A cover closes the mouth of a water tank on a cleaning robot, and this gasket must make the joint airtight under a suction of only 4 kPa. The mouth is 289 × 120 mm with corners of 28 mm radius. The land round it is flat for about 4.5 mm at the ends and 5.5 mm at the sides, then rounds off. The cover is flat above the land and overhangs the mouth by 9 mm all round; nothing but the suction presses it down. A rim under the cover reaches into the mouth, with 0.4 mm of play all round, and keeps the cover in place. The tank is moulded, so the land isn't perfectly level. The gasket stays on the cover when that is lifted for daily rinsing, and gets wet with detergent. Each machine has two such mouths, one of them without suction: 3,000 gaskets a year.

The suction presses the cover down with 0.289 × 0.120 × 4,000 = 139 N, and that has to squeeze the gasket. So it must be soft and narrow.

At 4.5 mm wide it has about 3,500 mm² of face, which gives 39 kPa. I expect that to squeeze a soft closed-cell foam by about 30%, to be tested. A ring twice as wide would get half the pressure, and its outer part would hang over the land's rounding.

It is 4 mm thick, so a squeeze of 30% takes up about 1.2 mm of unevenness in the moulded land. Closed cells keep air and water from passing through the foam itself.

The inner edge follows the mouth exactly, corners included. The ring is cut in one piece from self-adhesive sheet on a steel-rule die: there is no joint to leak, the die is cheap, and the gasket sticks to the cover.

CAD program (FreeCAD, mm):

```python
"""Tank gasket, drawn at its height in the robot: z is up from the floor, and the land lies at z = 622. The mouth's middle is on y = 0, but not on x = 0."""

import FreeCAD as App
import Part
from FreeCAD import Vector

TANK_NECK = 622
TANK_MOUTH = ((-198, 91), 120)
MOUTH_R = 28


def tank_mouth(z, grow=0):
    (x0, x1), wide = TANK_MOUTH
    box = Part.makeBox(
        x1 - x0 + 2 * grow,
        wide + 2 * grow,
        z[1] - z[0],
        Vector(x0 - grow, -wide / 2 - grow, z[0]),
    )
    corners = [e for e in box.Edges if e.BoundBox.ZLength > (z[1] - z[0]) / 2]
    return box.makeFillet(MOUTH_R + grow, corners)


GASKET_T, GASKET_W = 4, 4.5  # drawn free; the working vacuum of 4 kPa squeezes it by 30%
COVER_Z = TANK_NECK + GASKET_T

gasket = tank_mouth((TANK_NECK, COVER_Z), GASKET_W).cut(tank_mouth((TANK_NECK, COVER_Z)))

result = gasket
Part.show(result)
```
